Background: a tiny outrunner motor for a quadcopter needs its fixed part, which carries the bearings and the wound stator. 8,000 a year. Heights are in mm from the mounting face.

- Bolts down with four M2 screws on a 9 circle; they reach 2.0 above the face.
- Two bearings 1.5 x 4 x 2. The lower one is flush with the face, and the upper one ends at 6.8.
- Stator: bore 5.03, 3.0 high, underside at 3.6, bonded on.
- The rotor's ring turns round it at up to 63,000 rpm, 14.8 outside, with its lower edge at 2.8.
- Three wires 1.2 thick leave sideways under the ring, all on one side.
- Thrust is 1.2 N. A crash can push 42 N sideways on the propeller hub, at height 12.3.

The bearings must be in line, so the base is turned from bar, with a seat bored from each end. The mill then cuts and taps the feet.

The stator's bore sets the tube at 5.0. A bearing seat of 3.99 leaves a wall of only 0.5. I use 7075, mainly for the M2 threads, which are just 2.0 deep. A crash puts 42 x 11.3 / 4.8 = 99 N on the upper bearing, and 99 x 2.2 / 10.2 = 21 MPa in the tube's foot, which is little. Between the seats the bore narrows to 3.2, which gives each bearing a shoulder to be pressed against.

A 5.8 step ends at 3.6 and sets the stator's height. Below it the base is a cross of four feet instead of a disc, so the wires can leave between two of them. The feet are 2.0 thick: the screws get their full depth of thread, and the turning ring clears the feet by 0.8. They reach 13 across, inside the ring's outline.

The part in OpenSCAD (millimetres):

```openscad
// Motor base.

$fn = 96;

M2 = 2.0;
MOTOR_PCD = 9.0;  // standard 9 mm motor mount, 4 x M2
FOOT_H = 2.0;
FOOT_R = 2.0;
FOOT_BLEND_R = 2.0;
BEARING_D = 4.0;
BEARING_W = 2.0;
TUBE_D = 5.0;
TUBE_H = 6.8;
TUBE_BORE = 3.2;
STEP_D = 5.8;
STATOR_Z = 3.6;
BEARING_SEAT = BEARING_D - 0.01;  // the middle of an N7 seat
LEAD_IN = 0.1;
eps = 0.01;

// Four feet round the hub; the wires leave between two of them, along +x.
module foot_outline() {
    offset(r = -FOOT_BLEND_R) offset(delta = FOOT_BLEND_R)
        for (angle = [45, 135])
            rotate(angle) hull()
                for (x = [-MOTOR_PCD / 2, MOTOR_PCD / 2])
                    translate([x, 0]) circle(r = FOOT_R);
}

seat = BEARING_SEAT / 2;
tube = TUBE_D / 2;

module hub() {
    rotate_extrude() polygon([
        [0, FOOT_H - eps],
        [STEP_D / 2, FOOT_H - eps],
        [STEP_D / 2, STATOR_Z],
        [tube, STATOR_Z],
        [tube, TUBE_H - LEAD_IN],
        [tube - LEAD_IN, TUBE_H],
        [0, TUBE_H]
    ]);
}

// A bearing seat at each end of the bore.
module bore() {
    lower = [
        [0, -eps],
        [seat + LEAD_IN, -eps],
        [seat + LEAD_IN, 0],
        [seat, LEAD_IN],
        [seat, BEARING_W],
        [TUBE_BORE / 2, BEARING_W]
    ];
    upper = [for (i = [len(lower) - 1 : -1 : 0]) [lower[i][0], TUBE_H - lower[i][1]]];
    rotate_extrude() polygon(concat(lower, upper));
}

difference() {
    union() {
        linear_extrude(height = FOOT_H) foot_outline();
        hub();
    }
    bore();
    for (angle = [45 : 90 : 315])
        rotate(angle) translate([MOTOR_PCD / 2, 0, -eps])
            cylinder(h = FOOT_H + 2 * eps, r = M2 / 2);
}
```
